A quadcopter's pilot camera sits between two upright side plates. This piece fills the window of the left one and holds the camera at a set tilt. Coordinates are in mm from the tilt axis, aft and up.

- The plate is 2.5 mm thick. The window's corners, with radii, are (-9.8, -12) R2, (2.5, -12) R2, (5, -6) R5, (9, -2) R2, (2, 6.2) R4 and (-5.8, 2.5) R7.
- The camera's side is 0.5 mm inside the plate's inner face.
- Two M2 × 6 screws go into the camera from outside, one on the axis and one 5 mm below it when the camera is level. The camera's threads are 3.5 mm deep.
- Tilt runs from level to 45 degrees up, with a stop at both ends.
- The camera must not rock, and the insert must come out by hand, without glue.
- No flexible material can be printed.
- Quantity: 400 a year.

The odd-shaped window and the low number make this a print, in PETG with 0.1 mm layers.

A 0.5 mm flange reaches 1.2 mm past the window and fills the gap to the camera. The plug behind it is 0.15 mm smaller than the window on each side (0.11 mm at the boss's front corner), so it always enters. Rigid plastic with that play would rock, so eight small ribs on the four longest flanks stand 0.04 mm over the window's size and crush as it is pressed in. A chamfer leads them in. A printed outline strays by about 0.1 mm, more than the ribs' 0.04 mm, so a trial insert is pressed into a plate first, and the slicer's outline offset is set until all eight ribs bite and the insert still comes out by hand.

A boss stands 0.7 mm proud of the plate, and the screw heads bear on it. The screws therefore pinch the insert against the camera and leave the plate alone. The stack is 3.7 mm thick, so 2.3 mm of each screw reaches the camera.

The upper screw has a round 2.4 mm hole. The lower one runs in an arc slot of 5 mm radius, whose ends stop the screw at 0 and 45 degrees.

CAD program (build123d, mm):

```python
"""Left insert. x runs aft and y up, with the tilt axis at PIVOT; z runs outward from the camera's side, where the flange lies."""

import math
from build123d import *

PLATE = 2.5
M2_HOLE = 2.2
FIT = 0.2  # what a printed hole is drawn over size
BAY = 20  # standard bay for a 19 mm camera
CHEEK_WINDOW = [(-68.3, 12, 2), (-56, 12, 2), (-53.5, 18, 5), (-49.5, 22, 2), (-56.5, 30.2, 4), (-64.3, 26.5, 7)]
INSERT_BOSS = [(-66, 20.5, 2), (-60, 15.6, 3), (-54.8, 17.6, 2), (-50.4, 22, 2), (-56.7, 29.4, 3.6), (-63.8, 26, 6)]
INSERT_PLAY, INSERT_LIP, INSERT_RISE = 0.15, 1.2, 0.7
RIB_W, RIB_CRUSH, RIB_FLANK, RIB_AT = 1, 0.04, 4, (0.1, 0.9)  # two crush ribs on each long flank hold the insert tight in its window
PIVOT, LOCK_R = (-58.5, 24), 5  # a second screw under the pivot runs in an arc slot
CAMERA_W = 19
TILT_RANGE = (0, 45)
FLANGE_T = (BAY - CAMERA_W) / 2
CHAMFER = 0.3


def outline(corners):
    """A face through corners (x, y, radius), each rounded."""
    spots, arcs = [Vector(c[0], c[1]) for c in corners], []
    for k, (here, corner) in enumerate(zip(spots, corners)):
        back, on = (spots[k - 1] - here).normalized(), (spots[(k + 1) % len(spots)] - here).normalized()
        half, radius = math.acos(back.dot(on)) / 2, corner[2]
        run = radius / math.tan(half)
        arcs.append((here + back * run, here + (back + on).normalized() * radius * (1 / math.sin(half) - 1), here + on * run) if radius else (here,))
    edges = []
    for arc, following in zip(arcs, arcs[1:] + arcs[:1]):
        if len(arc) == 3:
            edges.append(Edge.make_three_point_arc(*arc))
        if (following[0] - arc[-1]).length > 1e-6:
            edges.append(Edge.make_line(arc[-1], following[0]))
    face = Face(Wire(edges))
    return face if face.normal_at().Z > 0 else -face


def grown(face, by):
    return Face(face.outer_wire().offset_2d(by))


window, hole = outline(CHEEK_WINDOW), M2_HOLE + FIT
play = math.degrees((hole - 2) / 2 / LOCK_R)
flanks = [edge for edge in window.edges().filter_by(GeomType.LINE) if edge.length > RIB_FLANK]
with BuildPart() as insert:
    # The ribs, with their lead-in; flange, plug and boss grow over them
    extrude(grown(window, RIB_CRUSH), FLANGE_T + PLATE, dir=(0, 0, 1))
    chamfer(insert.faces().sort_by(Axis.Z)[-1].edges(), CHAMFER)
    with BuildSketch():
        with Locations(*[flank @ along for flank in flanks for along in RIB_AT]):
            Circle(RIB_W / 2)
    extrude(amount=FLANGE_T + PLATE, mode=Mode.INTERSECT)
    extrude(grown(window, INSERT_LIP), FLANGE_T, dir=(0, 0, 1))
    extrude(grown(window, -INSERT_PLAY), FLANGE_T + PLATE, dir=(0, 0, 1))
    extrude(outline(INSERT_BOSS), FLANGE_T + PLATE + INSERT_RISE)
    with Locations(PIVOT):
        Hole(hole / 2)
    with BuildSketch():
        SlotArc(Edge.make_circle(LOCK_R, Plane((*PIVOT, 0)), 270 - TILT_RANGE[1] + play, 270 - TILT_RANGE[0] - play), hole)
    extrude(amount=FLANGE_T + PLATE + INSERT_RISE, mode=Mode.SUBTRACT)

result = insert.part
```
